A 150 VA mains transformer needs the main part of its magnetic core, 20,000 a year: it carries the flux through a coil of 560 turns on 240 V, 50 Hz, and back round both sides. Measured from the coil's centre, the coil's bore is 28.3 × 52.4 mm at its narrowest, and the covered coil is 41.5 mm long and reaches 27.8 mm to each side, across the 28.3 mm. A separate steel bar, 84 × 14 × 52 mm, closes the open ends flush; flux density should stay below 1.5 T, and steel is the largest item of mass, so waste counts.

The flux alternates at 50 Hz, so the core is a stack of thin sheets: about 100 stampings of 0.5 mm electrical steel, with the coating and air between them, make 52 mm.

- The tongue is 28 mm wide, which leaves 0.3 mm in the coil's bore. With 96% of the section as steel, 240 / (4.44 × 50 × 560 × 0.0014) = 1.38 T.
- Each outer leg and the back are 14 mm wide. The flux divides in two after the tongue, so half its width carries the same density.
- The windows are 42 mm long and 14 mm wide. They clear the coil by 0.5 mm in length and 0.2 mm at each side.
- Two Es stamped face to face leave two openings of 84 × 14 mm, exactly the closing bar's outline. The windows become bars instead of scrap.

CAD program (build123d, mm):

```python
"""E packet."""

from build123d import *

CORE, STACK = 84, 52
TONGUE, LEG, WINDOW_L = CORE / 3, CORE / 6, CORE / 2

with BuildPart() as packet:
    with BuildSketch():
        with Locations((-LEG / 2, 0)):
            Rectangle(WINDOW_L + LEG, CORE)
        with GridLocations(0, TONGUE + LEG, 1, 2):
            Rectangle(WINDOW_L, LEG, mode=Mode.SUBTRACT)
    extrude(amount=STACK / 2, both=True)

result = packet.part
```
